This arm of a camera head links the pan joint to the roll joint, and ten are needed a year for outdoor use. With the pan axis upright through the origin, the pan cartridge, 81.9 mm across, fills a barrel from z 0 to 84, and an equal one lies level at z 367 from x 297 to 381; both have an 88 mm ring that seats on the barrel's face, and a harness passes from one to the other through 22 x 12 ports 62 mm behind those faces. The roll joint carries 24 kg, taken as centred at x -66, z 367, the space round that point must stay free for a camera that swings 258 mm below it, and the load sees 10 m/s² in any level direction in use and 125 m/s² once in a crash stop.

The load hangs 400 mm from the arm's upright part, so a sideways push mostly twists it. A closed tube resists that best and also hides the harness. Bent tube would need welded barrels, and a solid block would weigh 41 kg, so the arm is sand cast in A356 on one core and hardened to T6.

The limb is elliptical, about 60 mm across at the bend and wider toward both barrels, with a 3.5 mm wall. It runs out low and then climbs, which leaves the middle free for the camera. Each barrel is 88 mm outside and bored to 82, with both ends faced in the same set-up. A 4 mm fillet rounds each mouth.

In use the twist is 240 N x 0.41 m = 98 N m, or about 6 MPa. A crash stop brings about 140 MPa. As cast, A356 yields at about 85 MPa and breaks near 160 MPa, so the casting is hardened to T6, which lifts the yield to about 165 MPa. It is bored only after that, because quenching warps it. The higher yield still leaves little to spare, and a crash stop may bend a poor casting, so the arm must be inspected for bends and cracks after each one. The note at the head of the program calls for both the hardening and the inspection.

The model, in build123d:

```python
"""Pan arm, sand cast in A356 and hardened to T6 before it is bored.

It must be inspected for bends and cracks after every crash stop.
"""

import functools
import math
from build123d import *

BARREL_D, BARREL_L, BARREL_BORE = 88, 84, 82
RISE = 367
ROLL_X = 297
ARM_WALL = 3.5
ARM_BLEND = 4
PAN_ROWS = [  # x, z, heading, width in the arm's plane, width across
    (18, 46, 0, 72, 70), (62, 48, 2, 69, 66), (120, 53, 7, 67, 64), (190, 69, 20, 64, 62), (249, 103, 38, 61, 60), (294, 151, 55, 60, 60),
    (320, 209, 73, 59, 60), (331, 262, 82, 61, 62), (337, 308, 85, 68, 65), (339, 350, 90, 78, 70)]
ON_BASE = (Align.CENTER, Align.CENTER, Align.MIN)


def sind(angle):
    return math.sin(math.radians(angle))


def cosd(angle):
    return math.cos(math.radians(angle))


PAN_BARRELS = [Location(), Pos(ROLL_X, 0, RISE) * Rot(0, 90, 0)]


def limb(plane, rows, wall):
    """A tube through elliptical sections along a path in the plane, or the room inside it."""
    with BuildPart() as body:
        for u, v, heading, wide, across in rows:
            way = plane.x_dir * cosd(heading) + plane.y_dir * sind(heading)
            with BuildSketch(Plane(plane.from_local_coords((u, v)), x_dir=plane.z_dir.cross(way), z_dir=way)):
                Ellipse(wide / 2 - wall, across / 2 - wall + 0.01)
        loft()
    return body.part


@functools.cache
def pan_limb(wall):
    return limb(Plane.XZ, PAN_ROWS, wall)


def blended(limbs, barrels):
    """Limbs and barrels (place, diameter, length, blend) as one body, with a fillet round each mouth."""
    with BuildPart() as body:
        for place, d, length, _ in barrels:
            with Locations(place * Rot(0, 0, 180)):
                Cylinder(d / 2, length, align=ON_BASE)
        add(limbs)
        for place, _, _, blend in barrels:
            barrel = faces().filter_by(GeomType.CYLINDER).sort_by_distance(place.position)[0]
            fillet([e for e in barrel.edges() if e.geom_type == GeomType.BSPLINE], blend)
    return body.part


@functools.cache
def pan_arm_body():
    return blended([pan_limb(0)], [(place, BARREL_D, BARREL_L, ARM_BLEND) for place in PAN_BARRELS])


with BuildPart() as arm:
    add(pan_arm_body())
    add(pan_limb(ARM_WALL), mode=Mode.SUBTRACT)
    with Locations(*PAN_BARRELS):
        Cylinder(BARREL_BORE / 2, BARREL_L, align=ON_BASE, mode=Mode.SUBTRACT)

result = arm.part
```
